Cover the slide of an enclosed axis and guide its sealing band back down. Lengths are from the slide's centre, heights from the axis's base.
- The profile's top, at 45, has vee grooves 1.8 deep at ±16.5. Load plates lie on the slide's pads at 54; nothing else may touch them.
- The pads end two metal bars, 52.3 × 5.8, centred at ±17.05. Each bar has a gap 7.8 long down to 51.5, with an M2.5 thread, at (−8.4, 17.6) and (8.4, −17.6).
- Flag seats 28 long stand out on both sides up to height 50 and must stay reachable.
- The steel band, 27 wide and 0.1 thick, arches from its bed at 44.4, 36.6 from the centre, to an underside of 49.6, on 60 mm radii with slopes of 14°.
- It pushes up with 1.6 N near each end and slides at 0.6 m/s for 4,000 km.
- IP40 indoors; 6,000 a year.

The band rubs on this cover at both ends, so I mould it in acetal, which runs dry on steel. The mould also forms the windows for pads and flag seats.

The sides reach 53.4 mm, 0.6 mm under the pads, so a load plate rests on metal only. The lower rim stays 0.9 mm above the profile, except at four notches, 1.8 mm wide, where the gap is 1.4 mm. At both ends the gap is about 1.3 mm over the band's edges and 2.7 mm over the vee grooves, so IP40 needs a test.

The roof is 1.5 mm thick in the middle. Because the pads' windows weaken the sides, seven ribs, 1.3 mm thick, run from end to end. They clear the band's arch by 0.35 mm, then come down and follow its lower bend. With a cross rib they form a sole of about 60 mm² at each end. 1.6 N on that is 0.03 MPa, which keeps wear slow.

Two bridges fill the gaps in the bars and take countersunk M2.5 screws, diagonally opposite.

The model, in CadQuery:

```python
"""Slide cap."""

import math
import cadquery as cq

DRAFT = 1  # the cap's faces, inside and out, degrees; its ribs have half
EDGE, LEAD_IN = 0.3, 0.4  # lean of the side strips' inner faces, and run-out of the soles toward the end walls
BAND_Z = 44.4
M2_5_CLEAR = 2.9
SLIDE_TOP, SLIDE_L, SLIDE_W = 54, 67.5, 43.5
BAR_L, BAR_W, BAR_Y, BAR_R = 52.3, 5.8, 17.05, 0.6  # the two bars that end in the pads, at their roots
CAP_SCREWS = [(-8.4, 17.6), (8.4, -17.6)]
BRIDGE_L = 7.8  # gap between the pads, where the cap is screwed on
FLAG_L = 28
FLAG_TOP = 50
FLAG_R = 0.8
BAND_W, BAND_T = 27, 0.1  # hard-rolled, and so magnetic; slit, with rounded edges
BAND_R, BAND_ANGLE, CREST_Z, CREST_L = 60, 14, 49.6, 2
CAP_W, CAP_Z, CAP_WALL, CAP_PLAY, CAP_EDGE = 42.6, 45.9, 1.5, 0.15, 0.4
CAP_MID_W, CAP_MID_TOP, CAP_SIDE_TOP = 29, 53, 53.4
STEP_Y = 14.2  # where the side strips step down to the middle
CAP_FLAT, CAP_FALL = 43, 1.2  # the arch: its level part, and how far its ends fall
WING_IN, WING_OUT, WING_BOW = 33.1, 30.4, 0.15  # the swept corners
CAP_SINK_D = 5.2
NOTCH_X, NOTCH_W, NOTCH_H = 17.5, 1.8, 0.5
RUNNERS, RUNNER_PITCH, RUNNER_T, HEADROOM = 7, 3.9, 1.3, 0.35  # ribs from end to end stiffen the roof, and clear the band's arch
SOLE_FROM, LIP_X, LIP_T = 27.6, 29, 1.5  # their ends and a cross rib form a sole of 60 mm2, which lays the band down again


def tan(degrees):
    return math.tan(math.radians(degrees))


BAND_SIN, BAND_COS = math.sin(math.radians(BAND_ANGLE)), math.cos(math.radians(BAND_ANGLE))
BAND_STRAIGHT = (CREST_Z - BAND_Z - (2 * BAND_R + BAND_T) * (1 - BAND_COS)) / BAND_SIN
BAND_FOOT = CREST_L / 2 + (2 * BAND_R + BAND_T) * BAND_SIN + BAND_STRAIGHT * BAND_COS


def on_crest(angle, above=0.0):
    """(x, z) on the bend that leaves the crest, so far above the band's underside."""
    a = math.radians(angle)
    return CREST_L / 2 + (BAND_R + above) * math.sin(a), CREST_Z - BAND_R + (BAND_R + above) * math.cos(a)


def on_foot(angle, above=0.0):
    """(x, z) on the bend that meets the band's bed."""
    a, r = math.radians(angle), BAND_R + BAND_T - above
    return BAND_FOOT - r * math.sin(a), BAND_Z + BAND_R + BAND_T - r * math.cos(a)


ROOF_Z = CAP_MID_TOP - CAP_WALL


def cap_body(top, inset, wings):
    """The cap's middle, or its swept side strips, as a solid with an arched top; inset gives the room inside."""
    end, side = SLIDE_L / 2 + 1, CAP_W / 2 - inset
    outline = cq.Workplane("XY", origin=(0, 0, CAP_Z))
    if wings:
        (ax, ay), (bx, by) = (WING_IN - inset, STEP_Y - 1), (WING_OUT - inset, side)
        outline = (
            outline.moveTo(ax, ay)
            .sagittaArc((bx, by), -WING_BOW)
            .lineTo(-bx, by)
            .sagittaArc((-ax, ay), -WING_BOW)
            .lineTo(-ax, -ay)
            .sagittaArc((-bx, -by), -WING_BOW)
            .lineTo(bx, -by)
            .sagittaArc((ax, -ay), -WING_BOW)
            .close()
        )
    else:
        outline = outline.rect(SLIDE_L - 2 * inset, CAP_MID_W - 2 * inset)
    body = outline.extrude(SLIDE_TOP - CAP_Z, taper=DRAFT)

    fall = CAP_FALL * ((end - CAP_FLAT / 2) / (SLIDE_L / 2 - CAP_FLAT / 2)) ** 2
    arch = (
        cq.Workplane("XZ")
        .moveTo(0, top)
        .lineTo(CAP_FLAT / 2, top)
        .tangentArcPoint((end, top - fall), relative=False)
        .lineTo(end, CAP_Z)
        .lineTo(0, CAP_Z)
        .close()
        .extrude(SLIDE_W, both=True)
        .mirror("YZ", union=True)
    )
    body = body.intersect(arch)
    if not inset:  # round the edges that show
        raised = body.edges().filter(lambda e: e.Center().z > CAP_Z + 1)
        body = raised.filter(
            lambda e: abs(e.Center().y) > CAP_MID_W / 2 if wings else abs(e.Center().x) > WING_IN
        ).fillet(CAP_EDGE)
    return body


def cap_skin():
    """The cap's outside."""
    # the middle lies lower than the side strips
    middle = (
        cq.Workplane("YZ")
        .polyline([(EDGE - STEP_Y, CAP_Z), (STEP_Y - EDGE, CAP_Z), (STEP_Y + 0.1, SLIDE_TOP), (-STEP_Y - 0.1, SLIDE_TOP)])
        .close()
        .extrude(SLIDE_L, both=True)
    )
    return cap_body(CAP_SIDE_TOP, 0, True).cut(middle).union(cap_body(CAP_MID_TOP, 0, False))


def cap_room():
    """Its inside, with the windows for the pads and the flag seats."""
    pads = (
        cq.Sketch()
        .push([(0, -BAR_Y), (0, BAR_Y)])
        .rect(BAR_L + 2 * CAP_PLAY, BAR_W + 2 * CAP_PLAY)
        .reset()
        .vertices()
        .fillet(BAR_R + CAP_PLAY)
        .reset()
        .push(CAP_SCREWS)
        .rect(BRIDGE_L - 3 * CAP_PLAY, 2 * BAR_W, mode="s")
        .reset()
    )
    windows = cq.Workplane("XY", origin=(0, 0, CAP_Z)).placeSketch(pads).extrude(SLIDE_TOP - CAP_Z, taper=DRAFT)

    h, lean = FLAG_L / 2 + 2 * CAP_PLAY, (FLAG_TOP - CAP_Z) * tan(DRAFT)
    flag_seats = (
        cq.Workplane("XZ")
        .polyline([(-h, CAP_Z), (h, CAP_Z), (h - lean, FLAG_TOP + 2 * CAP_PLAY), (lean - h, FLAG_TOP + 2 * CAP_PLAY)])
        .close()
        .extrude(SLIDE_W / 2 + 1, both=True)
        .edges("|Y")
        .edges(">Z")
        .fillet(FLAG_R + CAP_PLAY)
    )

    foot, head = NOTCH_W / 2, NOTCH_W / 2 - NOTCH_H / tan(75)
    notch = (
        cq.Workplane("XZ")
        .polyline([(-foot, CAP_Z), (foot, CAP_Z), (head, CAP_Z + NOTCH_H), (-head, CAP_Z + NOTCH_H)])
        .close()
        .extrude(SLIDE_W / 2 + 1, both=True)
    )
    return (
        cap_body(ROOF_Z, CAP_W / 2 - BAR_Y - BAR_W / 2 - CAP_PLAY, True)
        .union(cap_body(ROOF_Z, CAP_WALL, False))
        .union(windows)
        .union(flag_seats)
        .union(notch.translate((-NOTCH_X, 0, 0)))
        .union(notch.translate((NOTCH_X, 0, 0)))
    )


def cap_ribs():
    """Runners under the roof, and two cross ribs. They clear the band's arch, then follow it down and lay it back on its bed."""
    end = SLIDE_L / 2 - CAP_WALL
    start, stop = (math.degrees(math.asin((BAND_FOOT - x) / BAND_R)) for x in (SOLE_FROM, end - LEAD_IN))
    arch = [on_crest(k * BAND_ANGLE / 2, BAND_T + HEADROOM) for k in (0, 1, 2)]
    sole = [on_foot(angle, BAND_T) for angle in (start, (start + stop) / 2, stop)]

    roof = cq.Plane(origin=(0, 0, ROOF_Z), xDir=(1, 0, 0), normal=(0, 0, -1))
    runners = (
        cq.Workplane(roof)
        .rarray(1, RUNNER_PITCH, 1, RUNNERS)
        .rect(2 * end + CAP_WALL, RUNNER_T)
        .extrude(ROOF_Z - BAND_Z, taper=DRAFT / 2)
    )
    lips = (
        cq.Workplane(roof)
        .pushPoints([(-LIP_X, 0), (LIP_X, 0)])
        .rect(LIP_T, (RUNNERS - 1) * RUNNER_PITCH)
        .extrude(ROOF_Z - BAND_Z, taper=DRAFT / 2)
    )
    profile = (
        cq.Workplane("XZ")
        .moveTo(0, arch[0][1])
        .lineTo(*arch[0])
        .threePointArc(arch[1], arch[2])
        .lineTo(*sole[0])
        .threePointArc(sole[1], sole[2])
        .lineTo(end + LEAD_IN, CAP_Z)
        .lineTo(end + LEAD_IN, ROOF_Z)
        .lineTo(0, ROOF_Z)
        .close()
        .extrude(BAND_W / 2, both=True)
        .mirror("YZ", union=True)
    )
    return runners.union(lips).intersect(profile)


def cap_screw_hole():
    sink = (CAP_SINK_D - M2_5_CLEAR) / 2
    return (
        cq.Workplane("XZ")
        .polyline([(0, ROOF_Z), (M2_5_CLEAR / 2, ROOF_Z), (M2_5_CLEAR / 2, CAP_SIDE_TOP - sink), (CAP_SINK_D / 2, CAP_SIDE_TOP), (0, CAP_SIDE_TOP)])
        .close()
        .revolve(360, (0, 0, 0), (0, 1, 0))
    )


cap = cap_skin().cut(cap_room()).union(cap_ribs())
for x, y in CAP_SCREWS:
    cap = cap.cut(cap_screw_hole().translate((x, y, 0)))

result = cap
```
